- Grips one end of a cartridge fuse and carries its 30 A. The fuse is pushed in and pulled out by hand, from the front.
- Fuse: 14.3 diameter, 50.8 long, with metal end caps 12.7 long.
- Datum: the M5 bolt on which the clip stands. Two clips face opposite ways, with their bolts 38 apart, under the middles of the caps.
- The seat is a flat copper strap. The bolt's head is 9.5 across and 3.7 high, and stays under the fuse.
- The fuse mustn't slide out lengthwise. Between end stops it needs 1 to 2.5 of play in all.
- Barriers on both sides leave 36 for each pole.
- Two low ribs beside the clip's foot keep it from turning on its bolt. They are 16.2 apart and rise 4.5 above the seat.
- Dry indoor air; the fuse itself gives off about 3 W.
- 12,000 a year.

The clip has to be spring and conductor at once, so it is phosphor bronze, 0.8 thick. A multi-slide press stamps and bends it in one run, which pays at 12,000 a year. It is then tinned.

Two leaves are curved to a radius of 6.65, against the fuse's 7.15, so each is pushed out by 0.5. A leaf flexes over the 12.8 between its root bend and the fuse's middle, and the root bend gives too: it is 3.5 long, at a lever of about 14.2. So a leaf presses with 110,000 x 0.43 x 0.5 / (12.8³ / 3 + 3.5 x 14.2²) = about 17 N. Above the fuse's middle the leaves close to under 12 mm, which holds it in, then flare to guide the next one.

The leaves are 10 wide and lie within the 12.7 cap. Together they give 2 x 10 x 0.8 = 16 mm², or 1.9 A/mm².

The fuse's axis is 15.5 above the seat, which leaves almost 4 over the bolt's head. A tab at the outer end is the stop. It stands 1.1 from the fuse, so a pair gives 2.2 of play. Bends have inside radii of at least 1.6, twice the thickness, against cracking.

The model, in FreeCAD:

```python
"""Fuse clip. It closes a little tighter than the fuse's cap; the tab at +x is the end stop."""

import FreeCAD as App
import Part
from FreeCAD import Vector
from math import cos, radians, sin, tan

M5_HOLE = 5.5
CONTACT_T, CONTACT_R, CONTACT_BASE = 0.8, 1.6, 7.8  # the sheet, the inside radius of most bends, and half the foot's width to the corner of the middle line
FUSE_D = 14.3
FUSE_L = 50.8
CLIP_W, CLIP_SPAN, CLIP_H, CLIP_WRAP, CLIP_NIP = 12, 38, 15.5, 22, 0.5


def polar(r, angle):
    return r * cos(radians(angle)), r * sin(radians(angle))


def both_sides(half):
    """The points of a symmetric section, from those of its right half."""
    return [Vector(p.x, -p.y, p.z) for p in reversed(half)] + half


def folded(points, t, radii, normal):
    """The section of a sheet t thick, from its middle line, the inside radius of each bend and the normal of its plane."""
    along = [(b - a).normalize() for a, b in zip(points, points[1:])]
    # the middle line: its ends, and the start, middle and end of each bend
    middle, across = [points[0]], [normal.cross(along[0])]
    for corner, d1, d2, radius in zip(points[1:-1], along, along[1:], radii):
        bend = radius + t / 2
        half_angle = d1.getAngle(d2) / 2
        reach = bend * tan(half_angle)
        inward = (d2 - d1).normalize()
        middle += [corner - d1 * reach, corner + inward * (bend / cos(half_angle) - bend), corner + d2 * reach]
        n1, n2 = normal.cross(d1), normal.cross(d2)
        across += [n1, (n1 + n2).normalize(), n2]
    middle.append(points[-1])
    across.append(normal.cross(along[-1]))

    left = [p + n * (t / 2) for p, n in zip(middle, across)]
    right = [p - n * (t / 2) for p, n in zip(middle, across)]
    edges = [Part.makeLine(left[0], right[0]), Part.makeLine(left[-1], right[-1])]
    for side in (left, right):
        edges += [Part.makeLine(side[i], side[i + 1]) for i in range(0, len(side) - 1, 3)]
        edges += [Part.Arc(*side[i:i + 3]).toShape() for i in range(1, len(side) - 1, 3)]
    return Part.Face(Part.Wire(Part.sortEdges(edges)[0]))


t, r = CONTACT_T, FUSE_D / 2 - CLIP_NIP
belly = (r + t / 2) / cos(radians(CLIP_WRAP))
dx, dz = polar(4.2, 90 - CLIP_WRAP)
stop = (FUSE_L - CLIP_SPAN) / 2 + 1.1 + t / 2

x = -(CLIP_W / 2 - 1)
half = [
    Vector(x, CONTACT_BASE, t / 2),
    Vector(x, belly - dx, CLIP_H - dz),
    Vector(x, belly, CLIP_H),
    Vector(x, belly - dx, CLIP_H + dz),
    Vector(x, belly, CLIP_H + dz + 4),
]
radii = [CONTACT_R, CONTACT_R, r, CONTACT_R]
clip = folded(both_sides(half), t, radii[::-1] + radii, Vector(1, 0, 0)).extrude(Vector(-2 * x, 0, 0))

points = [Vector(0, -4, t / 2), Vector(stop, -4, t / 2), Vector(stop, -4, CLIP_H - 2)]
tab = folded(points, t, [3 * t], Vector(0, 1, 0)).extrude(Vector(0, 8, 0))

clip = clip.fuse(tab).removeSplitter()
clip = clip.cut(Part.makeCylinder(M5_HOLE / 2, t + 2, Vector(0, 0, -1)))

result = clip
Part.show(result)
```
